A holographic ground radar working at 1.97 GHz sends and listens through this round waveguide, which hangs mouth down over the soil. Measured up from the mouth, a plastic holder with a 121 mm bore grips it from 70 to 141 mm, with an M3 screw on each side at 88; a cap with a 120.5 mm bore closes the top and reaches 21 mm down outside, and the cap's 3 mm top must stay under a box at 203 mm. A coaxial connector with a 1/4-36 thread feeds it from one of the screws' sides, a quarter guide wavelength below the closed end, where the holder has a notch 18 mm wide, open at the top and down to 127 mm; it brushes wet grass, and two are needed a year.

The bore must carry the lowest wave mode at 1.97 GHz and no other.

- **Diameter:** tube of 120 mm with a 3 mm wall has a 114 mm bore. Its first mode starts at 175.7 / 114 = 1.54 GHz and the next at 2.01, so 1.97 GHz fits between, if narrowly.
- **Feed:** the guide wavelength is then about 245 mm. A quarter is 61, so the connector's hole lies 136 mm above the mouth.
- **Length:** 197 mm. With the cap on top it stays 3 mm under the box.
- **Wall:** 3 mm gives six turns of M3 thread and four of the connector's, so no bosses are needed.

6061 conducts well and is sold as tube in this size; for two a year it is sawn to length, then drilled and tapped in a jig. Only the outside is painted, since the bare top must make contact with the cap.

The part in FreeCAD (millimetres):

```python
"""Antenna tube."""

import FreeCAD as App
import Part
from FreeCAD import Vector

SMA_D = 6.35
ANTENNA_Z = 45
ANTENNA_D = 120
ANTENNA_L = 197
ANTENNA_WALL = 3
ANTENNA_SCREW_Z = 133
FEED_Z = ANTENNA_Z + ANTENNA_L - 61
Y = Vector(0, 1, 0)

r = ANTENNA_D / 2
p = Part.makeCylinder(r, ANTENNA_L).cut(Part.makeCylinder(r - ANTENNA_WALL, ANTENNA_L))
p = p.cut(Part.makeCylinder(3 / 2, 2 * (r + 1), Vector(0, -r - 1, ANTENNA_SCREW_Z - ANTENNA_Z), Y))
p = p.cut(Part.makeCylinder(SMA_D / 2, r + 1, Vector(0, -r - 1, FEED_Z - ANTENNA_Z), Y))

result = p
Part.show(result)
```
